Each end of a lifting work platform needs a top guard over its two corner posts.
- Datum: the post caps, 40 x 35 mm, at ±189 mm from the centre line. The walking surface is 965.5 mm below them.
- EN 280 asks for 1,100 mm of guard height and no lasting bend under 500 N.
- Side handrails, 30 mm tubes, end on this part. Their axes are 131 mm above the caps and 186 mm from the centre line. They also pass on bending when someone pushes on them.
- A flat plate, 96 mm high, fills the space between the uprights from the caps upward and needs straight edges to meet.
- At one end, control knobs behind it reach 151 mm above the caps and should be shielded.
- Bare hands hold it.
- 200 a year.

Hands and a smooth outline ask for one bent tube instead of three mitred pieces: 30 x 2 in S355, painted. A 30 mm tube matches the handrails and stands on the cap with 5 mm to spare on each side across the platform.

- The crown's axis is 171 mm above the caps. Its top is then 186 mm up, which makes 1,151 mm above the floor, and its underside at 156 mm clears the knobs.
- The bends have a 60 mm centre radius, twice the diameter. That leaves 111 mm of straight leg, enough for the 96 mm plate.
- The handrails meet the foot of the bends centre to centre, so they can be coped and welded all round.
- All 500 N on one leg: 500 x 171 / 1,155 = 74 MPa at its foot. With the handrails' bending I estimate about 150 MPa, still to be tested.

CAD program (CadQuery, mm):

```python
"""Hoop."""

import cadquery as cq

POST_X = 189
POST_Z = (552, 1584)
HOOP_D = 30
HOOP_WALL = 2
HOOP_R = 60
HOOP_TOP = 1770

HOOP_RISE = HOOP_TOP - HOOP_D / 2 - POST_Z[1]


def make_hoop():
    # local y of the XZ workplane is the global z
    path = (
        cq.Workplane("XZ")
        .moveTo(-POST_X, 0)
        .lineTo(-POST_X, HOOP_RISE - HOOP_R)
        .tangentArcPoint((-POST_X + HOOP_R, HOOP_RISE), relative=False)
        .lineTo(POST_X - HOOP_R, HOOP_RISE)
        .tangentArcPoint((POST_X, HOOP_RISE - HOOP_R), relative=False)
        .lineTo(POST_X, 0)
    )
    return (
        cq.Workplane("XY", origin=(-POST_X, 0, 0))
        .circle(HOOP_D / 2)
        .circle(HOOP_D / 2 - HOOP_WALL)
        .sweep(path)
    )


result = make_hoop()
```
